A small depth camera watches the fingers of a robot's right hand from beside the wrist. Datum: the tool face on the wrist's axis, with 0° out of the back of the hand and angles counted anticlockwise as seen from the fingertips. The wrist is 57 mm across up to 5 mm above the datum, and has M3 threads in its rim at 0° and 180°, 2.5 mm up.

The camera is 42 x 42 x 23 mm, weighs 60 g and has two M3 threads in its back, 20 mm apart. The middle of its front belongs 77 mm from the axis at 240°, 48 mm up, tilted 36° inward, which keeps it clear of the thumb. A plug of 22 x 12 mm enters the side that faces 150°, in line with the two threads, its middle 16 mm behind the front. Its lead may snag and pull with 30 N. 100 a year.

The camera sits off to one side, tilted, in a hood with an opening in its flank. At 100 a year that shape is best printed from nylon powder, which needs no mould and no supports.

A closed collar, 57.3 mm inside, 64 outside and 8 mm long, slips over the wrist, and two M3 screws hold it. From it a broad arm, about 49 mm wide and 9 to 13 thick where it leaves the collar, rises to the hood, where it is about 22 thick. A 30 N tug some 66 mm out is 2 N m, which stays under 10 MPa even beside the 12 x 24 mm window through the arm. Each flank has a shallow hollow.

The hood's pocket is 42.5 mm square, with walls of 2.25 mm and a 2.5 mm back that takes the camera's two screws. It ends 2 mm behind the camera's front, so its rim stays out of the picture. A 23 x 13 mm window lets the plug in with half a millimetre all round.

The part in build123d (millimetres):

```python
"""Right camera bracket. A collar round the wrist, an arm and a hood for the camera.

z runs toward the fingers from 49 mm below the tool face. The part is drawn for the left hand, with the camera at 120°, and mirrored at the end.
"""

import math
from types import SimpleNamespace as Sizes
from build123d import *
from build123d.topology.utils import BRepOffsetAPI_ThruSections

CLEAR = {2: 2.4, 2.5: 2.9, 3: 3.4, 4: 4.5, 5: 5.5, 6: 6.6, 8: 9, 10: 11}
EDGE = 0.3  # lead-in on turned and bored edges
WRIST_DRIVE = Sizes(name="Wrist drive board", cover="Wrist board cover", d=46, screw_r=20, pad_r=18.3, phase_r=16.2, phase_pitch=4, phase_back=0.5, phase_hole=1.15, sockets=(2, 2.4), room=36,
                    feed=1.3, grip="Wrist lead grip", grip_bore=3.3)
SMALL = Sizes(name="Small", skin=57, seat=51, band=4.5, band_at=5.3, count=4, radial_pitch=40, radial=2, radial_l=5, axial=2, circle=39, stack_l=30, stack_in=3, counterbore=4.2,
              gear=44, teeth=32, tilt=35, ratio=80, gear_g=(48, 66, 35), body=46, stator=35, gap=24, stator_l=12, motor_g=(45, 15), motor="0.17 N m, 2.5 A", brake=False,
              board=WRIST_DRIVE, lead=1, lead_r=None, lead_hole=1.8, key_l=8, rated=10, peak=25, speed=225)
COLLAR_D, COLLAR_L, COLLAR_Z, COLLAR_SCREWS = 64, 8, 51.5, (0, 180)
CAMERA, CAMERA_WALL, CAMERA_SCREWS = (42, 42, 23), 2.5, (-10, 10)  # two M3 at 20 in its back
CAMERA_PORT_Z = -16
CAMERA_PLUG = (22, 10, 12)
BRACKET_WINDOW, BRACKET_WINDOW_R, COLLAR_EDGE = (12, 24), 43, 1
BRACKET_SCOOP, BRACKET_SCOOP_FLOOR = [(36, 60, 3), (61, 70.5, 6.5)], 21.5  # in each flank of its arm: two circles as (r, z, radius), and the floor from the arm's middle
CAMERA_BEARING, CAMERA_OUT, CAMERA_Z, CAMERA_TILT = 120, 77, 97, 36


def polar(r, angle, z=0):
    return Vector(r * math.cos(math.radians(angle)), r * math.sin(math.radians(angle)), z)


def radial(r, angle, z):
    """A place on a cylinder about z, its own z pointing outward."""
    return Rot(0, 0, angle) * Pos(r, 0, z) * Rot(0, 90, 0)


ALONG_X = Rot(0, 90, 0)
HOLES = []  # the hole table: each hole as it is drawn


def drill(places, d, deep, sink=0, pitch=0, reamed=False, blind=False):
    """Holes in the piece being built, each going down its place's z; sink is the diameter of a countersink, and a blind one ends in the drill's point."""
    mouth = [(sink + 0.1, 0.05, 0), (d, (d - sink) / 2)] if sink else [(d, 0, 0)]
    hole = turned([(0, mouth[0][1]), *mouth, (d, -deep, 0), (0, -deep - 0.3 * d * blind)])
    add([hole.moved(place) for place in places], mode=Mode.SUBTRACT)
    HOLES.extend(Sizes(place=place, d=d, deep=deep, sink=sink, pitch=pitch, reamed=reamed, blind=blind) for place in places)


def chamfered(steps):
    """A turned outline from corners (diameter, z) that run clockwise, as (r, z) with a lead-in on each outside corner; a third figure is that corner's own lead-in."""
    corners, outline = [Vector(s[0] / 2, s[1]) for s in steps], []
    for k, corner in enumerate(corners):
        back, on = (corners[k - 1] - corner).normalized(), (corners[(k + 1) % len(corners)] - corner).normalized()
        lead = steps[k][2] if len(steps[k]) > 2 else EDGE
        square_outside = back.cross(on).Z > 0.99 and corner.X > 0
        outline += [corner + back * lead, corner + on * lead] if square_outside and lead else [corner]
    return [(round(p.X, 4), round(p.Y, 4)) for p in outline]


def half_section(steps):
    with BuildSketch(Plane.XZ) as sketch:
        Polygon(*chamfered(steps)[::-1], align=None)
    return sketch.sketch


def ring(bore, outside, z0, z1, lead=EDGE):
    return [(bore, z1, lead), (outside, z1, lead), (outside, z0, lead), (bore, z0, lead)]


def turned(steps):
    with BuildPart() as part:
        revolve(half_section(steps), Axis.Z)
    return part.part


def belt(circles, plane=Plane.XY):
    """The outline that a belt takes round circles (x, y, r), listed anticlockwise."""
    spans = []
    for (x0, y0, r0), (x1, y1, r1) in zip(circles, circles[1:] + circles[:1]):
        out = math.degrees(math.atan2(y1 - y0, x1 - x0) - math.acos((r0 - r1) / math.hypot(x1 - x0, y1 - y0)))
        spans.append((Vector(x0, y0) + polar(r0, out), Vector(x1, y1) + polar(r1, out), out))
    with BuildSketch(plane) as sketch:
        with BuildLine():
            for (x, y, r), before, span in zip(circles, spans[-1:] + spans, spans):
                if r:
                    ThreePointArc(before[1], Vector(x, y) + polar(r, before[2] + (span[2] - before[2]) % 360 / 2), span[0])
                Line(span[0], span[1])
        make_face()
    return sketch.sketch


def loft_through(sections):
    """A smooth loft that takes its sections as they are drawn, so that it can turn a corner."""
    lofter = BRepOffsetAPI_ThruSections(True, False)
    lofter.CheckCompatibility(False)
    for outline in sections:
        lofter.AddWire(outline.wrapped)
    return Compound.cast(lofter.Shape()).solid()


CAMERA_PLACE = Rot(0, 0, CAMERA_BEARING) * Pos(CAMERA_OUT, 0, CAMERA_Z) * Rot(0, -CAMERA_TILT, 0)
PORT_PLACE = Pos(0, CAMERA[1] / 2, CAMERA_PORT_Z) * Rot(0, 0, 180)  # on the camera, its y inward
side = "right"

hood, deep = CAMERA[0] + 2 * CAMERA_WALL, CAMERA[2] + CAMERA_WALL
root = Plane(Rot(0, 0, CAMERA_BEARING) * Pos(SMALL.skin / 2 - 12, 0, COLLAR_Z) * ALONG_X)
with BuildPart() as part:
    with BuildSketch(root, mode=Mode.PRIVATE) as at_collar:
        RectangleRounded(COLLAR_L - 0.6, 49, 1)
    with BuildSketch(Plane(CAMERA_PLACE * Pos(-hood / 2 + 3.5, 0, -deep / 2 - 1) * ALONG_X), mode=Mode.PRIVATE) as at_hood:
        RectangleRounded(deep - 2.2, hood - 0.4, 1)
    add(loft_through([end.sketch.wire() for end in (at_collar, at_hood)]))  # corner to corner, so that each scoop keeps a full rim
    for way in (-1, 1):
        flank = Plane(Rot(0, 0, CAMERA_BEARING) * Plane.XZ.offset(way * BRACKET_SCOOP_FLOOR).location)
        extrude(belt(BRACKET_SCOOP, flank), way * COLLAR_L, mode=Mode.SUBTRACT)
    with BuildSketch(Plane(Rot(0, 0, CAMERA_BEARING) * Pos(BRACKET_WINDOW_R, 0))):
        RectangleRounded(*BRACKET_WINDOW, 4)
    extrude(amount=CAMERA_Z, mode=Mode.SUBTRACT)
    with Locations((0, 0, COLLAR_Z)):
        add(turned(ring(SMALL.skin - 4, COLLAR_D, -COLLAR_L / 2, COLLAR_L / 2, COLLAR_EDGE)))
        Cylinder(SMALL.skin / 2 + 0.15, 3 * COLLAR_L, mode=Mode.SUBTRACT)
    with BuildSketch(Plane(CAMERA_PLACE * Pos(0, 0, -deep))):
        RectangleRounded(hood, hood, 3)
    extrude(amount=deep - 2)
    with BuildSketch(Plane(CAMERA_PLACE)):
        RectangleRounded(CAMERA[0] + 0.5, CAMERA[1] + 0.5, 5)
    extrude(amount=-CAMERA[2], mode=Mode.SUBTRACT)
    drill([CAMERA_PLACE * Pos(0, y, -CAMERA[2]) for y in CAMERA_SCREWS], CLEAR[3], CAMERA_WALL)
    with Locations(CAMERA_PLACE * PORT_PLACE):  # the plug's window
        Box(CAMERA_PLUG[0] + 1, 4 * CAMERA_WALL, CAMERA_PLUG[2] + 1, align=(Align.CENTER, Align.MAX, Align.CENTER), mode=Mode.SUBTRACT)
    drill([radial(COLLAR_D / 2 + 1, angle, COLLAR_Z) for angle in COLLAR_SCREWS], CLEAR[3], 6)
    if side == "right":
        mirror(about=Plane.XZ, mode=Mode.REPLACE)

result = part.part
```
